This part closes the top and back of a stage's screw drive, so that fingers and dust stay away from a moving carrier. Measured from the stage's front and underside, the blocks it rests on have their top at 31 mm height and their back at 135.5 mm, with a 1.2 mm chamfer between the two, a swinging arm reaches back to 112 mm, and the finished surfaces around it lie at 32.5 mm height and 137 mm back; lengthways it fits between two end flanges 125 mm apart, and toward the right its front edge meets a ledge at 113.5 mm with a 3 mm corner radius. M2 threads in the blocks' back lie 4.25 mm from the left flange and 8 mm from the right one, each at heights of 13.5 and 24 mm; it must come off for service, and 200 are needed a year.

Two faces at a right angle make this a sheet part. At 200 a year it is laser-cut from 5052, which bends without cracking, bent once, and then drilled and countersunk in a jig.

The sheet is 1.5 mm thick, exactly the step between the blocks and the surfaces around them, so the cover lies flush. The bend has an inside radius of 1.5 mm and an outside radius of 3 mm. The blocks' chamfer makes room for it: the bend touches only the chamfer's two edges, which hold the cover off by 0.03 mm at most, less than the sheet's own thickness varies.

It is 124.6 mm long, which leaves 0.2 mm at each flange. The front edge stops 0.2 mm behind its ledge and so stays 1.7 mm clear of the swinging arm. Its two corners are rounded by 3 mm, the right one to suit the ledge. The back wall reaches down to 0.5 mm above the underside, so it never touches the table.

Four countersunk M2 screws hold it, all from the rear. The top stays free of screws, and the cover pulls straight back for service.

CAD program (CadQuery, mm):

```python
"""Cover."""

import cadquery as cq

BASE_DEPTH = 135.5
HOUSING_REAR = 137
HOUSING_Z, HOUSING_TOP = 0.5, 32.5
COVER_T, COVER_BEND, COVER_CORNER, COVER_PLAY = 1.5, 1.5, 3, 0.2
COVER_LEFT, COVER_RIGHT, COVER_FRONT = -39, 86, 113.5
BLOCK_TOP = HOUSING_TOP - COVER_T

COVER_HOLES = [(z, x) for x in (-34.75, 78) for z in (13.5, 24)]

left, right, front = COVER_LEFT + COVER_PLAY, COVER_RIGHT - COVER_PLAY, COVER_FRONT + COVER_PLAY
middle = (left + right) / 2

cover = (
    cq.Workplane("YZ", origin=(left, 0, 0))
    .polyline([
        (front, BLOCK_TOP),
        (BASE_DEPTH, BLOCK_TOP),
        (BASE_DEPTH, HOUSING_Z),
        (HOUSING_REAR, HOUSING_Z),
        (HOUSING_REAR, HOUSING_TOP),
        (front, HOUSING_TOP),
    ])
    .close()
    .extrude(right - left)
    .edges(cq.selectors.NearestToPointSelector((middle, BASE_DEPTH, BLOCK_TOP)))
    .fillet(COVER_BEND)
    .edges(cq.selectors.NearestToPointSelector((middle, HOUSING_REAR, HOUSING_TOP)))
    .fillet(COVER_BEND + COVER_T)
    .edges("|Z and <Y")
    .fillet(COVER_CORNER)
)

# countersunk M2 holes
cover = (
    cover.copyWorkplane(cq.Workplane("ZX", origin=(0, HOUSING_REAR, 0)))
    .pushPoints(COVER_HOLES)
    .cskHole(2.4, 4.4, 90)
)

result = cover
```
